Staff load medicine packs through this front panel, left of a cabinet's service door. Sizes run left from the cabinet's middle and up from the floor.

- Frame: door post's middle at 375 mm, outer face at 810 mm, height 40 to 2,495 mm. Beams with slots for M6 at 60 and 2,475 mm.
- The closed door's edge is at 352 mm. Its hinges bolt through to the post with M6 at 385, 415, 2,085 and 2,115 mm. The door weighs 25 kg.
- Belt: 210 mm wide, middle at 529 mm, top at 900 mm. The opening may rise 120 mm above it.
- Loading ledge outside: M6 at 444 and 614 mm, heights 620 and 835 mm.
- Code reader outside: two M4, 40 mm apart, round 530 mm at height 1,070 mm, with its cable between them.
- The corner post's front lies 40 mm behind the frame's face, and the side wall on it starts at 49 mm. Close the corner.
- 300 a year.

One sheet of 1.5 mm steel covers the front from 356 to 813 mm, which leaves 4 mm to the door. It is cut by laser, bent once and powder coated. The bend forms a lip that runs 37 mm back from the frame's face. It closes the corner but for 3 mm in front of the corner post, stiffens the long edge and ends 12 mm before the side wall.

The mouth is as wide as the belt, 210 mm. It runs from 897 to 1,020 mm, so the belt's surface lies just above the lower edge and 120 mm stay open.

The hinge screws pass through the sheet into the post. The sheet is only clamped between them, so the post carries the door.

All M6 holes are 6.6 mm. Four near the corners fix the panel to the beams, and four hold the ledge. The reader has two 4.5 mm holes, with a 16 mm hole between them for its cable.

CAD program (FreeCAD, mm):

```python
"""Input panel."""

import math
import FreeCAD as App
import Part
from FreeCAD import Vector

NEAR = Vector(0, -1, 0)
SIDES = (-1, 1)
CLEAR = {3: 3.4, 4: 4.5, 5: 5.5, 6: 6.6, 8: 9}  # ISO 273, medium
RACK_X = 400  # front edge of the shelves
PROFILE = 40  # frame profile 40 x 40, slot 8
HALF = PROFILE / 2
POST_X, BASE_Z, ROOF_Z = 790, 60, 2475  # middles of the posts and beams
PORTAL_X = 335
PORTAL_CORES = (-40, 40)
DOOR_POST_X = PORTAL_X + PORTAL_CORES[1]
SKIN = 1.5
PANEL_Z = (40, 2495)
PANEL_GAP = 3
REACH_SLOT = 120
DOOR_HALF = 352
HINGE_Z = (400, 2100)
HINGE_PITCH = 30
LOADING_FOOT = 600
READER_AT = (-530, 1070)
READER_HOLES = [(-20, 0), (20, 0)]
BELT_Z = 900
BELT_W = 210
EDGE_W = 16
BED_W = 226
BELT_X = -RACK_X - EDGE_W - BED_W / 2
MOUTH = (BELT_X - BELT_W / 2, BELT_X + BELT_W / 2, BELT_Z - 3, BELT_Z + REACH_SLOT)


def panel(u0, u1, v0, v1, radius):
    """A rectangle by its limits."""
    block = Part.makeBox(u1 - u0, SKIN, v1 - v0, Vector(u0, -SKIN, v0))
    corners = [e for e in block.Edges if abs(e.BoundBox.YLength - SKIN) < 0.01 and abs(e.Length - SKIN) < 0.01]
    return block.makeFillet(radius, corners)


def drilled(shape, points, way, d, depth):
    return shape.cut([Part.makeCylinder(d / 2, depth, Vector(*p), way) for p in points])


CORNER_SCREWS = [(x, z) for x in (450, 740) for z in (BASE_Z, ROOF_Z)]


def corner_sheet(side, inner):
    """An end sheet whose lip closes the cabinet's corner; y = 0 lies on the frame."""
    z = PANEL_Z[0]
    start = side * inner
    outer = side * (POST_X + HALF + 2 * SKIN)
    lip = outer - side * SKIN
    end = PROFILE - PANEL_GAP
    # the sheet bends with an inside radius of one thickness
    bend_x, bend_y = outer - side * 2 * SKIN, SKIN
    c = math.sqrt(0.5)

    a = Vector(start, -SKIN, z)
    b = Vector(bend_x, -SKIN, z)
    b_mid = Vector(bend_x + side * 2 * SKIN * c, bend_y - 2 * SKIN * c, z)
    b_end = Vector(outer, bend_y, z)
    d = Vector(outer, end, z)
    e = Vector(lip, end, z)
    f = Vector(lip, bend_y, z)
    f_mid = Vector(bend_x + side * SKIN * c, bend_y - SKIN * c, z)
    f_end = Vector(bend_x, 0, z)
    g = Vector(start, 0, z)
    section = Part.Wire([
        Part.LineSegment(a, b).toShape(),
        Part.Arc(b, b_mid, b_end).toShape(),
        Part.LineSegment(b_end, d).toShape(),
        Part.LineSegment(d, e).toShape(),
        Part.LineSegment(e, f).toShape(),
        Part.Arc(f, f_mid, f_end).toShape(),
        Part.LineSegment(f_end, g).toShape(),
        Part.LineSegment(g, a).toShape(),
    ])
    sheet = Part.Face(section).extrude(Vector(0, 0, PANEL_Z[1] - PANEL_Z[0]))
    return drilled(sheet, [(side * x, 0, z) for x, z in CORNER_SCREWS], NEAR, CLEAR[6], SKIN)


LEDGE_SCREWS = [(x, z) for x in (MOUTH[0] + 20, MOUTH[1] - 20) for z in (LOADING_FOOT + 20, 835)]
READER_SCREWS = [(READER_AT[0] + x, READER_AT[1] + z) for x, z in READER_HOLES]
HINGE_SCREW_Z = [z + i * HINGE_PITCH / 2 for z in HINGE_Z for i in SIDES]

wall = corner_sheet(-1, DOOR_HALF + 4)
wall = wall.cut(panel(*MOUTH, 3))
wall = drilled(wall, [(-DOOR_POST_X, 0, z) for z in HINGE_SCREW_Z] + [(x, 0, z) for x, z in LEDGE_SCREWS], NEAR, CLEAR[6], SKIN)
wall = drilled(wall, [(x, 0, z) for x, z in READER_SCREWS], NEAR, CLEAR[4], SKIN)
wall = drilled(wall, [(READER_AT[0], 0, READER_AT[1])], NEAR, 16, SKIN)

result = wall
Part.show(result)
```
